This is the white face of a warehouse robot, set between a dark lower shell and a white hood. Heights are from the floor and widths from the centreline. The neighbours leave a six-sided field with corners at 104 mm out and 64 high, 250 out and 184 high, and 220 out and 277 high, on both sides. Their edges follow the panel's outline 1 mm outside it, which leaves an even seam. The robot's surface there leans back 9°, is bowed to about 650 mm, and curves over toward the top from a height of 261 mm. A scanner looks out through a black rim, 194 × 104 mm, centred 174 mm high. At 248 mm sit three 16 mm push buttons, one central and two 65 mm out, and a 22 mm emergency stop 131 mm to the viewer's right. The panel is bonded from behind: to a strap at the chin and a tab at each cheek, which join it to the shell, and to two steel lugs that are screwed to a shelf on the frame. Annual need: 1,000.

The panel is half a metre wide and curved in two directions at its top edge. ABS sheet, thermoformed face up and trimmed on a router, gives that shape from a simple tool, and white sheet needs no paint. The wall comes out at 2.7 mm.

The outline fills the field, with its corners rounded to 16 mm at the chin, 6 mm at the cheeks and 45 mm at the brow. As a separate piece it can be white against the dark shell without masking.

The scanner's window is cut 0.5 mm larger all round than the rim that fills it. Holes of 16.5 mm take the buttons and one of 22.5 mm the emergency stop, each 0.5 mm over the thread. All are drilled square to the leaning surface, so the switches' collars lie flat. An emergency stop needs a yellow background (ISO 13850), and the sheet is white. So a disc of yellow cast vinyl foil, 50 mm across with a 22.5 mm hole, is stuck on before the stop is fitted, and the stop's collar clamps it. It shows 5 mm all round the stop's 40 mm head. Its upper part lies on the curve, which this soft foil follows, and ends about 5 mm below the panel's top edge.

CAD program (build123d, mm):

```python
"""Nose panel."""

import math
from functools import cache
from build123d import *

def tan(angle):
    return math.tan(math.radians(angle))


def sin(angle):
    return math.sin(math.radians(angle))


def cos(angle):
    return math.cos(math.radians(angle))


SIDES = (1, -1)
X, Y, Z = Vector(1, 0, 0), Vector(0, 1, 0), Vector(0, 0, 1)
UNDER = (Align.CENTER, Align.CENTER, Align.MAX)
WIDTH, LENGTH, CLEARANCE, HOOD_TOP = 680, 890, 22, 289
SIDE_LEAN, END_LEAN = 3, 9
END_R, CORNER_R = 650, 110  # the rear is bowed like the nose
CROWN, CROWN_SIDE, CROWN_END = 28, 11, 26  # height of the blend into the top, and its width at flanks and ends
WALL = 2.7
CHIN_X, CHIN_Z = 104, 64  # lower corners of the panel
CHEEK_X, CHEEK_Z = 250, 184  # side corners, where the panel is widest
BROW_X, BROW_Z = 220, 277  # upper corners of the nose panel
PANE_PLAY = 0.5
WINDOW_W, WINDOW_H, WINDOW_Z, WINDOW_R = 194, 104, 174, 8  # the window is open: the scanner looks out of a black recess, through no pane
BUTTON_X = (-65, 0, 65)
BUTTON_Z = 248
BUTTON_D = 16
STOP_X, STOP_D = 131, 22
REAR_STOP_X, REAR_STOP_Z = 205, 240  # switches at the robot's rear, not on this panel


def at(x, y, z, up=Z, across=None):
    """A place whose z points up, and whose x points across."""
    return Location(Plane((x, y, z), x_dir=across or (Y if abs(Vector(up).X) > 0.9 else X), z_dir=up))


def bores(places, diameter, depth):
    """Flat-ended bores in the part at hand, down from each place."""
    with Locations(*places):
        Cylinder(diameter / 2, depth, align=UNDER, mode=Mode.SUBTRACT)


def round_off(sketch, points, radius):
    """Rounds the corners of the sketch at hand that lie at these points."""
    fillet([v for v in sketch.vertices() if any(math.dist((v.X, v.Y), p) < 0.01 for p in points)], radius)


def plan_sizes(z, inset=0.0):
    """Half width, half length, corner radius and end radius of the leaning wall at a height."""
    rise = z - CLEARANCE
    return WIDTH / 2 - rise * tan(SIDE_LEAN) - inset, LENGTH / 2 - rise * tan(END_LEAN) - inset / cos(END_LEAN), CORNER_R - inset, END_R - inset


def corner_centre(half_w, half_l, corner, end):
    return half_w - corner, half_l - end + math.sqrt((end - corner) ** 2 - (half_w - corner) ** 2)


def plan(half_w, half_l, corner, end):
    """The body from above: straight flanks, bowed ends, round corners."""
    cx, cy = corner_centre(half_w, half_l, corner, end)
    tx, ty = cx * end / (end - corner), half_l - end + (cy - half_l + end) * end / (end - corner)
    with BuildSketch(mode=Mode.PRIVATE) as outline:
        with BuildLine():
            for s in (1, -1):
                Line((s * half_w, -s * cy), (s * half_w, s * cy))
                RadiusArc((s * half_w, s * cy), (s * tx, s * ty), -corner)
                RadiusArc((s * tx, s * ty), (-s * tx, s * ty), -end)
                RadiusArc((-s * tx, s * ty), (-s * half_w, s * cy), -corner)
        make_face()
    return outline.face()


@cache
def skin(inset=0.0, bottom=CLEARANCE):
    """The whole body as one solid, or the room that lies an inset inside it."""
    knee, crown = HOOD_TOP - CROWN, []
    for angle in range(0, 91, 15):
        z, turn = knee + (CROWN - inset) * sin(angle), 1 - cos(angle)
        half_w, half_l, corner, end = plan_sizes(z, inset)
        even = 0.3 * inset * sin(angle) ** 2 * sin(2 * angle)  # keeps the wall's thickness over the flank's tight blend
        side, nose = (CROWN_SIDE - inset) * turn + even, (CROWN_END - inset) * turn
        crown.append(Pos(Z=z) * plan(half_w - side, half_l - nose, corner - side, end - nose))
    with BuildPart(mode=Mode.PRIVATE) as body:
        loft([Pos(Z=bottom) * plan(*plan_sizes(bottom, inset)), crown[0]], ruled=True)
        loft(crown)
    return body.part


def nose_y(x, z, inset=0.0):
    """Where the bowed nose lies."""
    _, half_l, _, end = plan_sizes(z, inset)
    return -(half_l - end + math.sqrt(end**2 - x**2))


def on_skin(x, z, inset=0.0, end=-1):
    """A place on the nose (or, with end 1, the rear), its z square to the skin and outward."""
    across = math.sqrt(END_R**2 - x**2)
    out = Vector(x, end * across, across * tan(END_LEAN)).normalized()
    return at(*(Vector(x, -end * nose_y(x, z), z) - out * inset), up=out, across=Z.cross(out).normalized())


FRONT = Plane.XZ.offset(LENGTH / 2 + 5)  # seen from the front: x across, z up
BUTTON_PLACES = [on_skin(x, BUTTON_Z) for x in BUTTON_X]
RELEASE_PLACE, REAR_STOP_PLACE = TAIL_SWITCHES = [on_skin(side * REAR_STOP_X, REAR_STOP_Z, end=1) for side in SIDES]
STOP_PLACES = [on_skin(STOP_X, BUTTON_Z), REAR_STOP_PLACE]


def nose_outline(grow=0.0):
    """The nose panel from the front."""
    with BuildSketch(mode=Mode.PRIVATE) as outline:
        Polygon((-CHIN_X, CHIN_Z), (CHIN_X, CHIN_Z), (CHEEK_X, CHEEK_Z), (BROW_X, BROW_Z), (-BROW_X, BROW_Z), (-CHEEK_X, CHEEK_Z), align=None)
        for x, z, radius in ((BROW_X, BROW_Z, 45), (CHIN_X, CHIN_Z, 16), (CHEEK_X, CHEEK_Z, 6)):
            round_off(outline, [(x, z), (-x, z)], radius)
        if grow:
            offset(amount=grow)
    return outline.face()


def window_outline(grow=0.0):
    with BuildSketch(mode=Mode.PRIVATE) as outline:
        with Locations((0, WINDOW_Z)):
            RectangleRounded(WINDOW_W + 2 * grow, WINDOW_H + 2 * grow, WINDOW_R + grow)
    return outline.face()


def prism(plane, face, depth=150):
    return Solid.extrude(plane * face, plane.z_dir * -depth)


@cache
def hollow_skin():
    with BuildPart(mode=Mode.PRIVATE) as shell:
        add(skin())
        add(skin(WALL, 0), mode=Mode.SUBTRACT)
    return shell.part


with BuildPart() as panel:
    add(hollow_skin())
    add(prism(FRONT, nose_outline()), mode=Mode.INTERSECT)
    add(prism(FRONT, window_outline(PANE_PLAY)), mode=Mode.SUBTRACT)
    bores([place * Pos(Z=2) for place in BUTTON_PLACES], BUTTON_D + 0.5, 8)
    bores([STOP_PLACES[0] * Pos(Z=2)], STOP_D + 0.5, 8)  # a 50 mm disc of yellow foil is stuck on round this hole, under the stop's collar

result = panel.part
```
